We want the front half of a small camera housing that tilts by hand, from level to 60 degrees down. Datum: the tilt axis, which lies in the joint with the rear half. There the rear half is 17 mm wide and 14 high, with 2.8 mm corners and a 1.05 mm wall.

The camera module starts 1.4 mm ahead of the axis: 8 x 8 x 2.6 mm, then 7 mm round for 1.75 mm, then a 4.4 mm lens, 1.6 mm long. A dark plate, 12 x 8.4 x 1.3 mm, covers the front; it has a 1.2 mm gate stub on its back, 4.5 mm to one side. The mount's cheeks stand 8.75 mm either side of the middle, with 4.3 mm beds that end at 13 mm and O-rings of 4 mm bore at 10.8 mm. Below the axis plane the mount is solid round those beds; above it there is room for 3.3 mm radius out to 10 mm. Annual need: 100,000.

With the joint on the tilt axis, each half can carry half of both trunnions, and neither mould needs a slide. ABS is stiff enough at 1.05 mm and glues well to the rear half.

Eight ribs leave a pocket 8.2 mm square for the module, whose round shoulder rests on the inner face 5.75 mm ahead of the axis. The lens passes a 4.6 mm hole. Six small tongues reach 1 mm into the rear half, 0.1 mm inside its wall, and line the two up for gluing.

The front tapers to 15.4 x 11.8 mm, with a 1.1 mm deep recess for the dark plate. Two 2.4 mm holes behind it take the gate stub, so the plate fits either way up.

The half trunnions are 4 mm across and end at 12.4 mm, 0.6 mm short of the beds' ends. Beside each is a lug of 3.2 mm radius whose edge meets the mount's lower half at 60 degrees.

CAD program (build123d, mm):

```python
"""Head front."""

import math
from build123d import *

FLAT_WALL = 1.05
DRAFT = 1
PLAY = 0.2  # between mouldings that slide or nest
GATE_ROOM = 0.6  # in front of a gate's vestige
ROOT_R = 0.5  # where walls meet
CUT = Mode.SUBTRACT
TILT = 60
HEAD_W = 17
HEAD_H = 14
HEAD_R = 2.8
NOSE = ((4, 0.2, 0.2), (7.9, 1.6, 2.2))  # ahead of the axis, narrower by, lower by
WINDOW_W, WINDOW_H, WINDOW_T, LENS_D = 12, 8.4, 1.1, 4.4
WINDOW_GATE_X, WINDOW_GATE_D = 4.5, 1.2  # on the lens plate's back
MODULE = 8
MODULE_RIB_X = 2.1
MODULE_RIB_Z = 2.3
TRUNNION_D = 4
TRUNNION_END = 12.4
RING_X = 10.8
LUG_R = 3.2


def slope(degrees):
    return math.tan(math.radians(degrees))


def both(x, y):
    return (x, y), (-x, y)


def post(d, z0, z1, draft=DRAFT, mode=Mode.ADD):
    """A round boss or hole, d across at z0, that narrows toward z1."""
    plane = Plane((0, 0, z0), (1, 0, 0), (0, 0, z1 - z0))
    high = abs(z1 - z0)
    add(Solid.make_cone(d / 2, d / 2 - high * slope(draft), high, plane) if draft else Solid.make_cylinder(d / 2, high, plane), mode=mode)


def rectangle(x0, x1, y0, y1, z, r=0.0):
    outline = Wire.make_polygon([(x0, y0, z), (x1, y0, z), (x1, y1, z), (x0, y1, z)])
    return outline.fillet_2d(r, outline.vertices()) if r else outline


def closed(faces):
    solid = Solid(Shell(faces))
    return solid if solid.volume > 0 else Solid(solid.wrapped.Reversed())


def block(x0, x1, y0, y1, z0, z1, r=0.0, draft=DRAFT, mode=Mode.ADD):
    """A rib, pad or pocket with corner radius r that narrows from z0 toward z1."""
    less = abs(z1 - z0) * slope(draft)
    foot, top = ([(x0 + d, y0 + d, z), (x1 - d, y0 + d, z), (x1 - d, y1 - d, z), (x0 + d, y1 - d, z)] for z, d in ((z0, 0), (z1, less)))
    sides = [[foot[k - 1], foot[k], top[k], top[k - 1]] for k in range(4)]
    solid = closed([Face(Wire.make_polygon(corners)) for corners in (foot, top, *sides)])
    add(solid.fillet(r, [edge for edge in solid.edges() if abs(edge.tangent_at().Z) > 0.1]) if r else solid, mode=mode)


def head_section(y, inset=0.0, narrower=0.0, lower=0.0):
    w, h = (HEAD_W - narrower) / 2 - inset, (HEAD_H - lower) / 2 - inset
    return Plane.XZ * rectangle(-w, w, -h, h, -y, HEAD_R - inset - lower / 4)


def trunnions():
    """Both halves of the head carry half of them."""
    with BuildPart() as pins:
        with Locations(Plane.YZ):
            post(TRUNNION_D, HEAD_W / 2 - 0.5, TRUNNION_END - 0.3, draft=0)
            post(TRUNNION_D, TRUNNION_END - 0.3, TRUNNION_END, draft=40)
        with BuildSketch(Plane.YZ.offset(HEAD_W / 2 - 0.5)):
            with BuildLine():
                arc = CenterArc((0, 0), LUG_R, 0, 180 - TILT)
                Polyline(arc @ 1, (0, 0), arc @ 0)
            make_face()
        extrude(amount=RING_X - 0.95 - HEAD_W / 2 + 0.5)
        mirror(about=Plane.YZ)
    return pins.part


(knee, *at_knee), (face, *at_face) = NOSE
inner = face - WINDOW_T - FLAT_WALL
with BuildPart() as ribs:  # hold the module and end at the joint; six of them get a tongue, further on, that locates the back half
    with Locations(Plane.XZ):
        for side in (1, -1):
            with Locations(*both(MODULE_RIB_X, 0)):
                block(-0.55, 0.55, *sorted((side * (MODULE / 2 + 0.1), side * HEAD_H)), -0.1, inner + 1, draft=-0.5)
            with Locations((0, MODULE_RIB_Z), (0, -MODULE_RIB_Z)):
                block(*sorted((side * (MODULE / 2 + 0.1), side * HEAD_W)), -0.55, 0.55, -0.1, inner + 1, draft=-0.5)
with BuildPart() as front:
    add(Solid.make_loft([head_section(0), head_section(-knee, 0, *at_knee), head_section(-face, 0, *at_face)], ruled=True))
    fillet(front.faces().sort_by(Axis.Y)[0].edges(), 0.7)
    with BuildPart(mode=CUT) as room:
        add(Solid.make_loft([head_section(0, FLAT_WALL), head_section(-knee + 0.2, FLAT_WALL, *at_knee), head_section(-inner, FLAT_WALL, 0.9, 1.2)], ruled=True))
        add(ribs.part, mode=CUT)
        roots = [edge for edge in room.edges(Select.NEW) if abs(edge.tangent_at().Y) > 0.5]
        fillet([*roots, *room.faces().sort_by(Axis.Y)[0].edges()], ROOT_R)
    with BuildPart():
        add(trunnions())
        split(bisect_by=Plane.XZ)
    with Locations(Plane.XZ):
        for side in (1, -1):
            with Locations((0, MODULE_RIB_Z), (0, -MODULE_RIB_Z)):
                block(*sorted((side * (HEAD_W / 2 - 2.4), side * (HEAD_W / 2 - FLAT_WALL - PLAY / 2))), -0.55, 0.55, 0, -1, draft=3)
        with Locations(*both(MODULE_RIB_X, 0)):
            block(-0.55, 0.55, HEAD_H / 2 - 2.4, HEAD_H / 2 - FLAT_WALL - PLAY / 2, 0, -1, draft=3)
        block(-WINDOW_W / 2 - 0.1, WINDOW_W / 2 + 0.1, -WINDOW_H / 2 - 0.1, WINDOW_H / 2 + 0.1, face, face - WINDOW_T, r=1.3, mode=CUT)
        post(LENS_D + 0.2, face, inner - 0.1, mode=CUT)
        with Locations(*both(WINDOW_GATE_X, 0)):
            post(WINDOW_GATE_D + 2 * GATE_ROOM, face, inner - 0.1, mode=CUT)  # takes the lens plate's gate, either way up

result = front.part
```
